A CO2 sensor sticks out through the back of our incubator and needs a cover that comes off for service.

The rear panel has an opening 200 mm wide and 170 mm high. Take its centre, on the panel's outer face, as datum. The sensor is 44 mm in diameter, sits 40 mm to the left (seen from behind) and 41 mm up, and stands 18 mm out of the panel. M4 threads in the panel lie 129 mm to either side, 70 mm above and below centre.

Ventilation slots begin 115 mm above centre and must stay open. The cabinet's depth limit allows at most 106 mm behind the panel.

Only 12 V wiring lies straight behind the cover, but a relay in the same space has 230 V terminals about 25 mm below the opening's lower edge and 43 mm inside the panel's outer face. The panel is earthed. The cover carries no load but its own weight. It sees room air and the occasional wipe. Plan for 1,500 a year.

The job is a shallow box over an opening, with screws that can be reached from behind. I bend it from 1 mm DC01 and powder-coat it; a press tool would be hard to pay back on 1,500 plain boxes a year.

The box is 240 × 200 mm, so it laps the opening by 20 mm at the sides and 15 mm above and below, and ends 15 mm short of the ventilation slots. It is 30 mm deep. Less the sheet, that leaves 11 mm behind the sensor.

The two side walls end in lips turned 16 mm outward, which carry four 5.5 mm holes for the M4 screws. The top and bottom walls are 0.5 mm shorter than the sides, so the lips seat on the panel first. The corners stay open, which lets all four walls be folded without welding. Once the cover is off, the relay's 230 V terminals are within a finger's reach, so a label on the cover's outer face says to unplug the cabinet first. Plain screw heads would bear on paint and give no sure earth. I therefore put an externally toothed M4 washer under one of them, which bites through the coat and earths the cover through the screw to the panel, without a wire. I ask the panel's designer to keep that screw's thread free of paint.

CAD program (build123d, mm):

```python
"""Rear cover. Its outer face is z = 0, and z points toward the panel, whose outer face is z = 30.

Seen from behind, y points up and x to the left. COVER_AT and COVER_SCREWS are places in the cabinet.
"""

from build123d import *

BACK = 628
THIN = 1
COVER_W, COVER_H, COVER_D, COVER_Z = 240, 200, 30, 715  # raised rear cover
FRONT = Rot(90, 0, 0)
RIGHT, REAR, LEFT = (Rot(0, 0, angle) * FRONT for angle in (90, 180, 270))
COVER_AT = Pos(0, BACK + THIN + COVER_D, COVER_Z) * FRONT
COVER_SCREWS = [Pos(s * (COVER_W / 2 + 9), BACK + 2 * THIN, COVER_Z + z) * REAR for s in (-1, 1) for z in (-70, 70)]
ON = (Align.CENTER, Align.CENTER, Align.MIN)
CUT = Mode.SUBTRACT


def disc(d, z0, z1, mode=Mode.ADD):
    with Locations((0, 0, z0)):
        Cylinder(d / 2, z1 - z0, align=ON, mode=mode)


def seen_from(origin, places):
    return Locations([origin.inverse() * p for p in places])


def pierce(origin, places, d, reach=5):
    """Holes in the piece that stands at origin."""
    with seen_from(origin, places):
        disc(d, -reach, reach, CUT)


def folded(middle, t, width, plane=Plane.XZ, inside=1):
    """Sheet bent along a middle line, with an inside radius of so many thicknesses."""
    with BuildPart() as part:
        with BuildSketch(plane):
            with BuildLine():
                FilletPolyline(*middle, radius=(inside + 0.5) * t) if len(middle) > 2 else Line(*middle)
            trace(line_width=t)
        extrude(amount=width / 2, both=True)
    return part.part


def tray(w, h, t, x=(0, 0), y=(0, 0), x_lips=(0, 0), y_lips=(0, 0)):
    """A sheet on z = 0 with flanges of these heights at its low and high x and y edges; a lip turns inward, or outward if negative."""
    with BuildPart() as part:
        for span, across, heights, lips, others, turn in ((w, h, x, x_lips, y, 0), (h, w, y, y_lips, x[::-1], 90)):
            ends = []
            for side, height, lip in zip((-1, 1), heights, lips):
                edge = side * (span - t) / 2
                rim = [(edge, height - t / 2), (side * (span / 2 - lip), height - t / 2)] if lip else [(edge, height)]
                ends.append([(edge, t / 2), *rim] if height else [(side * span / 2, t / 2)])
            low, high = (3 * t * bool(other) for other in others)  # corner reliefs
            add(Rot(0, 0, turn) * Pos(0, (low - high) / 2) * folded(ends[0][::-1] + ends[1], t, across - low - high))
    return part.part


with BuildPart() as part:
    add(tray(COVER_W, COVER_H, THIN, x=(COVER_D, COVER_D), y=(COVER_D - 0.5, COVER_D - 0.5), x_lips=(-16, -16)))
    pierce(COVER_AT, COVER_SCREWS, 5.5)  # a toothed washer under one screw's head earths the cover

result = part.part
```
